This part carries the shoulder servo of a robot's arm above two decks. Datum: shoulder axis, x forward, y up, mm.

- Servo: case 40 x 20, shaft 10 from the front end. Its flange lies on the part's inner face, with M3 screws at 49 x 10. Peak torque 3.9 N m.
- Lower deck: top at y = -76.5, 3 thick. Slots 6.3 x 3.2 at x = 12 and -18.5; 3.4 holes at x = -4 and -33, reached from below.
- Upper deck: y = -26.5 to -23.5, with an opening 3.2 wide from x = -40.15 to 20.15. The part is lowered through it.
- Motor brackets beside the part stand 14 above the lower deck.
- The opposite upright is joined by M3 spacers at (6.5,14.5) and (-26.5,-14.5).
- The stowed arm's edge passes overhead in the part's own plane, through (-20,22.1), rising 17.5° forward.

Indoor use, 200 a year.

The part has to turn 3.9 N m into forces that two thin decks can take. A flat plate standing in both does that: 3.9 / 0.053 = 74 N at each deck. I laser-cut it from 3 mm 5052-H32, to suit the 3.2 slots, then tumble and anodise it.

It is 60 wide, which fills the upper opening with 0.3 of play. Two 6 mm tabs with tapered ends drop into the lower deck. Above the two screw holes, T-slots take square M3 nuts, so screws from below draw the foot down. The nut pockets start 18 above the deck, and the nuts slide in sideways over the 14 mm brackets.

The servo's window is 40.3 x 20.3, close enough to locate the case. The spacer holes are 3.2, also close, because they line up the opposite pivot.

The head's corners are R20. That leaves 1.1 mm under the stowed arm; a square rear corner would hit it.

The model, in FreeCAD:

```python
"""Drive upright."""

import math

import FreeCAD as App
import Part
from FreeCAD import Vector

SHEET = 3
M3_CLEAR = 3.4
M3_CLOSE = 3.2
EDGE_R = 1
TAB_W, TAB_LEAD = 6, 1  # a tab's tapered end finds its slot by a countersink
LOWER_Z = 25
BAY_Z = LOWER_Z + SHEET
SERVO_L = 40
SERVO_W = 20
SERVO_SHAFT_IN = 10
FLANGE_PITCH = (49, 10)
SERVO_MID = SERVO_SHAFT_IN - SERVO_L / 2
SERVO_PLAY = 0.3  # the window locates the case
HUB_R = 20
SHOULDER_Z = 104.5
UPRIGHT_STANDOFFS = [(6.5, 14.5), (-26.5, -14.5)]
FOOT_TABS, FOOT_SCREWS, FOOT_LEAD = (12, -18.5), (-4, -33), 1.5  # each upright is drawn down on the lower deck by two screws in T-slots
FOOT_NUT_Z = 18
FOOT_POCKET = (5.8, 3)
FOOT_SLOT_L = 24
UPRIGHT_L = 2 * (HUB_R - SERVO_MID)


def servo_seat():
    """Window and screw holes for a servo whose shaft stands at the origin."""
    length, width = SERVO_L + SERVO_PLAY, SERVO_W + SERVO_PLAY
    window = Part.makeBox(length, width, SHEET, Vector(SERVO_MID - length / 2, -width / 2, 0))
    corners = [e for e in window.Edges if e.BoundBox.ZLength > SHEET / 2]
    seat = [window.makeFillet(EDGE_R, corners)]
    for x in (-FLANGE_PITCH[0] / 2, FLANGE_PITCH[0] / 2):
        for y in (-FLANGE_PITCH[1] / 2, FLANGE_PITCH[1] / 2):
            seat.append(Part.makeCylinder(M3_CLEAR / 2, SHEET, Vector(SERVO_MID + x, y, 0)))
    return Part.makeCompound(seat)


def upright_blank():
    """Round-headed above the upper deck; two tabs stand in the lower one, and two T-slots take its screws."""
    foot = BAY_Z - SHOULDER_Z
    left, right = SERVO_MID - UPRIGHT_L / 2, SERVO_MID + UPRIGHT_L / 2

    points = [(left, 0), (left, foot + FOOT_LEAD), (left + FOOT_LEAD, foot)]
    for x in sorted(FOOT_TABS):
        points += [
            (x - TAB_W / 2, foot),
            (x - TAB_W / 2, foot - SHEET + TAB_LEAD),
            (x - TAB_W / 2 + TAB_LEAD, foot - SHEET),
            (x + TAB_W / 2 - TAB_LEAD, foot - SHEET),
            (x + TAB_W / 2, foot - SHEET + TAB_LEAD),
            (x + TAB_W / 2, foot),
        ]
    points += [(right - FOOT_LEAD, foot), (right, foot + FOOT_LEAD), (right, 0)]
    edges = Part.makePolygon([Vector(x, y, 0) for x, y in points]).Edges

    d = HUB_R * math.sqrt(0.5)
    head_right, head_left = right - HUB_R, left + HUB_R
    edges += [
        Part.Arc(Vector(right, 0, 0), Vector(head_right + d, d, 0), Vector(head_right, HUB_R, 0)).toShape(),
        Part.LineSegment(Vector(head_right, HUB_R, 0), Vector(head_left, HUB_R, 0)).toShape(),
        Part.Arc(Vector(head_left, HUB_R, 0), Vector(head_left - d, d, 0), Vector(left, 0, 0)).toShape(),
    ]
    blank = Part.Face(Part.Wire(edges)).extrude(Vector(0, 0, SHEET))

    for x in FOOT_SCREWS:
        blank = blank.cut(Part.makeBox(M3_CLOSE, FOOT_SLOT_L, SHEET, Vector(x - M3_CLOSE / 2, foot, 0)))
        blank = blank.cut(Part.makeBox(*FOOT_POCKET, SHEET, Vector(x - FOOT_POCKET[0] / 2, foot + FOOT_NUT_Z, 0)))
    for x, y in UPRIGHT_STANDOFFS:
        blank = blank.cut(Part.makeCylinder(M3_CLOSE / 2, SHEET, Vector(x, y, 0)))
    return blank


result = upright_blank().cut(servo_seat())
Part.show(result)
```
